One V-belt, 13 mm wide, drives an engine's fan and water pump through this part. Distances are from the belt's centre plane. The pump's 16.035 mm spindle runs forward to 47 mm ahead. Its bearing ends in the belt plane, inside a fixed nose 42 mm across. The two-piece fan, 424 mm across, seats 43 mm ahead, with M8 screws on a 40 mm circle in two opposite pairs, 60 degrees apart. The crankshaft's pulley is 140 mm across, and the fan should turn a little slower than it. The belt pulls with up to 400 N, in the open air behind the radiator. Make 100,000 a year.

A 152 mm rim gives 140 / 152 = 0.92 of crankshaft speed. The belt should pull on the bearing, not ahead of it, so the groove must lie round the pump's nose. I hollow the back 13 mm deep, and the web passes 3 mm in front of the nose. From the web a 56 mm boss runs 33 mm forward to the fan's seat, with four M8 threads 15 mm deep.

Cast iron wears well under a belt, and a round part like this is cast solid, turned all over, reamed and tapped. The groove is 11 mm deep, so the 8 mm belt never touches the bottom. The straight belt's angle is 40 degrees, but a belt bent round a pulley swells at its inner side, and in a groove of 40 degrees it would bear mostly there. So the groove is closed to 38 degrees, still 13 mm wide at the rim, which gives the belt's inner side 8 × (tan 20° − tan 19°) = 0.16 mm more room on each flank.

The 16 mm bore is a 0.035 mm press fit over 40 mm, without a key. The belt can give at most 400 × 0.076 = 30 Nm, and 20 MPa of grip already holds 0.12 × 20 × π × 16 × 40 × 8 = 39 Nm.

CAD program (CadQuery, mm):

```python
"""Fan pulley, turned about x. The belt's centre plane is x = -108, and the fan lies ahead of it, toward -x."""

from math import cos, radians, sin, tan
import cadquery as cq

PITCH = {3: 0.5, 6: 1, 8: 1.25, 10: 1.5, 12: 1.75, 14: 1.25, 20: 2.5}
BELT_X = -108
BELT_W = 13
PUMP_SHAFT = 16
FAN_PULLEY = 76
FAN_X = -151
FAN_ARMS = (-15, 45)
FAN_PCD = 40


def tapped(d, depth):
    """The room that a tapped hole takes along +x, with the drill's point."""
    core = (d - PITCH[d]) / 2
    deep = depth + 3 * PITCH[d]
    return (
        cq.Workplane("XY")
        .polyline([
            (0, 0), (0, d / 2), (depth, d / 2), (depth, core),
            (deep, core), (deep + core * tan(radians(31)), 0),
        ])
        .close()
        .revolve(360, (0, 0, 0), (1, 0, 0))
    )


def swing(r, angle):
    """(y, z) of a point that has turned by angle about +x from straight up."""
    return -r * sin(radians(angle)), r * cos(radians(angle))


def vee(r):
    """A groove for a section A belt, 38 degrees, as the belt's inner side swells when it bends."""
    narrow = BELT_W / 2 - 11 * tan(radians(19))
    return [(BELT_X - BELT_W / 2, r), (BELT_X - narrow, r - 11), (BELT_X + narrow, r - 11), (BELT_X + BELT_W / 2, r)]


FAN_HUB = [
    (FAN_X, 0), (FAN_X, 28), (BELT_X - 10, 28), (BELT_X - 10, FAN_PULLEY),
    *vee(FAN_PULLEY),
    (BELT_X + 10, FAN_PULLEY), (BELT_X + 10, 58), (BELT_X - 3, 54), (BELT_X - 3, 0),
]
FAN_BOLTS = [swing(FAN_PCD / 2, a + half) for a in FAN_ARMS for half in (0, 180)]

body = cq.Workplane("XY").polyline(FAN_HUB).close().revolve(360, (0, 0, 0), (1, 0, 0))

bore = cq.Workplane("YZ", origin=(FAN_X, 0, 0)).circle(PUMP_SHAFT / 2).extrude(BELT_X - FAN_X)
body = body.cut(bore)

bolt_hole = tapped(8, 15)
for y, z in FAN_BOLTS:
    body = body.cut(bolt_hole.translate((FAN_X, y, z)))

result = body
```
